This is the propeller for two of the four rotors of a 46 g toy quadcopter, the two that turn anticlockwise seen from above. 200,000 a year.

It pushes by hand onto a plain 1 mm motor shaft that ends 4.0 mm above the motor's cap, and must come off again without tools. A hover needs 11.5 g of lift from each rotor. At full throttle the motor gives 1.0 mN m at about 23,000 rpm, and we want about 20 g. A full cell brings some 1.2 mN m and 25,000 rpm for a short time.

Around it, the nearest fixed thing is a guard post whose nearest edges stand 29.7 mm from the shaft's axis. The next rotor's axis is 65 mm away. It will hit furniture and fingers, so it should bend before it breaks. Children must be able to tell it from the clockwise one: the arms it belongs on carry two small raised pips.

Lift at a given torque and room around the shaft settle the diameter at 55 mm, which leaves 2.2 mm to the post and 10 mm between neighbouring tips. PP bends and springs back when a blade strikes something, and it moulds fast.

Each blade is about 6 mm in chord at its widest. Its slope falls from 0.44 near the hub to 0.25 at the tip, because the tip moves faster. The section has 5 % camber, is 0.75 mm thick over most of the span and thins to a 0.22 mm trailing edge. At 25,000 rpm a blade of 0.08 g at 14 mm radius pulls with 7.7 N. Over some 3.3 mm² near the hub that is about 2.3 MPa, harmless for PP.

The hub is 4.4 mm across. Its blind bore takes 3.3 mm of shaft and stops the hub 0.7 mm above the cap. Three lands, crushed by 0.045 mm, must hold 1.2/0.5 = 2.4 N at the shaft's surface; that grip is to be tested. Two pips on each blade match the arm.

CAD program (FreeCAD, mm):

```python
"""Anticlockwise propeller. Its axis is z, and z = 0 is the hub's underside, 0.7 mm above the motor's cap.
MOTOR_Z and HUB_Z count from the seam between the craft's shells."""

import math
import FreeCAD as App
import Part
from FreeCAD import Vector

MOTOR_L = 20
SHAFT_D = 1
SHAFT_OUT = 5
MOTOR_Z = -10.1
MOTOR_TOP = MOTOR_Z + MOTOR_L
CRUSH = 0.045  # how far the shaft crushes each land of the bore
PIP_D = 1.1
PIP_H = 0.25
PIP_PITCH = 2
BLADE_PIP_AT = 6
PROP_D, HUB_D, HUB_H, HUB_Z, BLADE_Z = 55, 4.4, 4.3, 11.6, 2.3
CAMBER, NOSE_TO, TAPER_FROM, TRAILING_T = 0.05, 0.25, 0.7, 0.22  # the aerofoil, in shares of its chord, and its trailing edge; the mould fills no thinner blade
BLADE = ((1, 1.5, 0.4, 1), (5, 2.1, 0.44, 0.85), (10, 2.6, 0.42, 0.75), (16, 2.85, 0.36, 0.75), (22, 2.65, 0.3, 0.75), (26, 1.9, 0.26, 0.75), (PROP_D / 2, 0.7, 0.25, 0.55))


def even(rows, count, lead=3):
    """Rows at even steps of their first values, on curves that pass through the given ones and never overshoot."""
    steps = [math.dist(a[:lead], b[:lead]) for a, b in zip(rows, rows[1:])]
    rates = [[(v - u) / h for u, v in zip(a, b)] for a, b, h in zip(rows, rows[1:], steps)]
    slopes = [rates[0], *([2 * p * q / (p + q) if p * q > 0 else 0 for p, q in zip(a, b)] for a, b in zip(rates, rates[1:])), rates[-1]]
    out = []
    for i in range(count):
        s, k = i * sum(steps) / (count - 1), 0
        while k < len(steps) - 1 and s > steps[k]:
            s, k = s - steps[k], k + 1
        t, h = s / steps[k], steps[k]
        out.append([(1 + 2 * t) * (1 - t) ** 2 * a + t * (1 - t) ** 2 * h * p + t * t * (3 - 2 * t) * b + t * t * (t - 1) * h * q
                    for a, b, p, q in zip(rows[k], rows[k + 1], slopes[k], slopes[k + 1])])
    return out


def closed_arch(points):
    points = [Vector(*p) for p in points]
    curve = Part.BSplineCurve()
    curve.interpolate(Points=points, Parameters=[float(i) for i in range(len(points))])
    return Part.Wire([curve.toShape(), Part.makeLine(points[-1], points[0])])


def turned(points):
    """A solid of revolution from the corners (x, z) or (x, z, radius) of its half section."""
    corners = [Vector(0, p[0], p[1]) for p in points]
    section = Part.Face(Part.makePolygon(corners + corners[:1]))
    solid = section.revolve(Vector(0, 0, 0), Vector(0, 0, 1), 360)
    for x, z, radius in (p for p in points if len(p) > 2):
        rim = [e for e in solid.Edges if isinstance(e.Curve, Part.Circle)
               and abs(e.Curve.Center.z - z) < 1e-5 and abs(e.Curve.Radius - x) < 1e-5]
        solid = solid.makeFillet(radius, rim)
    return solid


def post(x, y, z0, z1, d, draft):
    """A round post of diameter d at z0 that narrows by its draft toward z1."""
    length = z1 - z0
    return Part.makeCone(d / 2, d / 2 - length * math.tan(math.radians(draft)), length, Vector(x, y, z0))


def gripping_bore(d, z0, z1, lead_in=0.3, land=0.4, crush=CRUSH):
    """A bore from its mouth at z0 to z1 for a pin of diameter d: it has play all round but for three narrow lands, which the pin crushes."""
    free, tight = d / 2 + 0.04, d / 2 - crush
    outer, inner = math.asin(land / 2 / free), math.asin(land / 2 / tight)
    third = math.radians(120)

    def at(radius, angle):
        return Vector(radius * math.cos(angle), radius * math.sin(angle), z0)

    edges = []
    for k in range(3):
        a = math.radians(15) + k * third
        edges += [
            Part.Arc(at(tight, a - inner), at(tight, a), at(tight, a + inner)).toShape(),
            Part.makeLine(at(tight, a + inner), at(free, a + outer)),
            Part.Arc(at(free, a + outer), at(free, a + third / 2), at(free, a + third - outer)).toShape(),
            Part.makeLine(at(free, a + third - outer), at(tight, a + third - inner)),
        ]
    bore = Part.Face(Part.Wire(edges)).extrude(Vector(0, 0, z1 - z0))
    mouth = Part.makeCone(free + lead_in, d / 2 - 0.1, lead_in + 0.2, Vector(0, 0, z0 - 0.1))
    return bore.fuse(mouth)


def pips(count, x, height):
    """The mark of a rotor's hand: pips from x outward, on a face whose height at x is height(x)."""
    return [post(u, 0, height(u) - 0.35, height(u) + PIP_H, PIP_D + 0.2, 15) for u in (x + k * PIP_PITCH for k in range(count))]


def blade_rows():
    return even(BLADE, 20, 2)


def camber_line(half, slope, share):
    """The (y, z) of a blade's mean line, at that share of the chord from the leading edge."""
    y = half * (1 - 2 * share)
    return y, BLADE_Z + slope * y + 8 * CAMBER * half * share * (1 - share)


def aerofoil(radius, half, slope, thick):
    """A cambered section with an elliptic nose, which tapers to a thin trailing edge. thick counts square to the mean line."""
    points = []
    for k in range(-14, 15):
        share = (k / 14) ** 2
        y, z = camber_line(half, slope, share)
        nose, tail = 1 - min(share / NOSE_TO, 1), max(share - TAPER_FROM, 0) / (1 - TAPER_FROM)
        across = thick * math.sqrt(1 - nose**2) - (thick - TRAILING_T) * tail**1.5
        points.append((radius, y, z + math.copysign(across / 2, k) * math.hypot(1, slope - 4 * CAMBER * (1 - 2 * share))))
    return closed_arch(points)


def propeller(marks):
    """Lifts when it turns anticlockwise, seen from above; marks: the pips on each blade."""
    def back(x):
        _, half, slope, thick = min(blade_rows(), key=lambda row: abs(row[0] - x))
        return camber_line(half, slope, 0.5)[1] + thick * math.hypot(1, slope) / 2

    blade = Part.makeLoft([aerofoil(*row) for row in blade_rows()], True, False, False, 8)
    blade = blade.multiFuse(pips(marks, BLADE_PIP_AT, back))
    hub = turned([(0, 0), (HUB_D / 2 - 0.02, 0, 0.5), (HUB_D / 2, BLADE_Z), (HUB_D / 2 - 0.02, HUB_H, 0.9), (0, HUB_H)])
    part = hub.multiFuse([blade, blade.rotated(Vector(0, 0, 0), Vector(0, 0, 1), 180)]).removeSplitter()
    return part.cut(gripping_bore(SHAFT_D, 0, MOTOR_TOP + SHAFT_OUT - HUB_Z)).removeSplitter()


result = propeller(marks=2)
Part.show(result)
```
